- Carries a 0.5 kg bench centrifuge and keeps it from sliding when a finger pushes its front button with 3.3 N.
- Fits a 5 mm hole in a 2 mm plastic base plate, whose underside must stand 3.5 mm above the bench so that air reaches its vents.
- Room under the plate: 10 mm from the hole's centre to the housing's outer edge and to the nearest drain slot. At the rear, the plate's flat underside ends 5.8 mm from the hole's centre. Above the plate, 6 mm is free.
- Load: about 1.2 N on each.
- Must go in by hand and stay in when the unit is lifted. Water and mild detergent reach it.
- 120,000 a year.

Grip and a push-in fit both call for rubber. In NBR the foot holds itself, without screw or glue.

The pad is 3.5 mm high and widens from about 12 mm above its rounded lower edge to 13 mm under the plate. That sets the air gap and stays clear of the drain slots. At the rear it overhangs the plate's underside by 0.7 mm. A 5 mm stem fills the hole over exactly the plate's 2 mm. Above it a barb of 6.6 mm catches 0.8 mm all round, and tapers to 3 mm over its 4 mm height so that it finds the hole and squeezes through.

It is transfer-moulded between halves that part at the shoulder. The barb is an undercut, but rubber strips out of it, so no slides are needed. Resisting 3.3 N with 4.9 N of weight takes a friction coefficient of 0.67, which must be tested on real bench tops.

CAD program (CadQuery, mm):

```python
"""Foot."""

import cadquery as cq

BASE_Z = 3.5
BASE_T = 2
FOOT_D = 13
STEM_D = 5
BARB_D = 6.6

stem, top = STEM_D / 2, BASE_Z + BASE_T

result = (
    cq.Workplane("XZ")
    .polyline([
        (0, 0),
        (FOOT_D / 2 - 0.5, 0),
        (FOOT_D / 2, BASE_Z),
        (stem, BASE_Z),
        (stem, top),
        (BARB_D / 2, top),
        (BARB_D / 2, top + 0.6),
        (1.5, top + 4),
        (0, top + 4),
    ])
    .close()
    .revolve(360, (0, 0, 0), (0, 1, 0))
    .faces("<Z")
    .edges()
    .fillet(0.8)
)
```
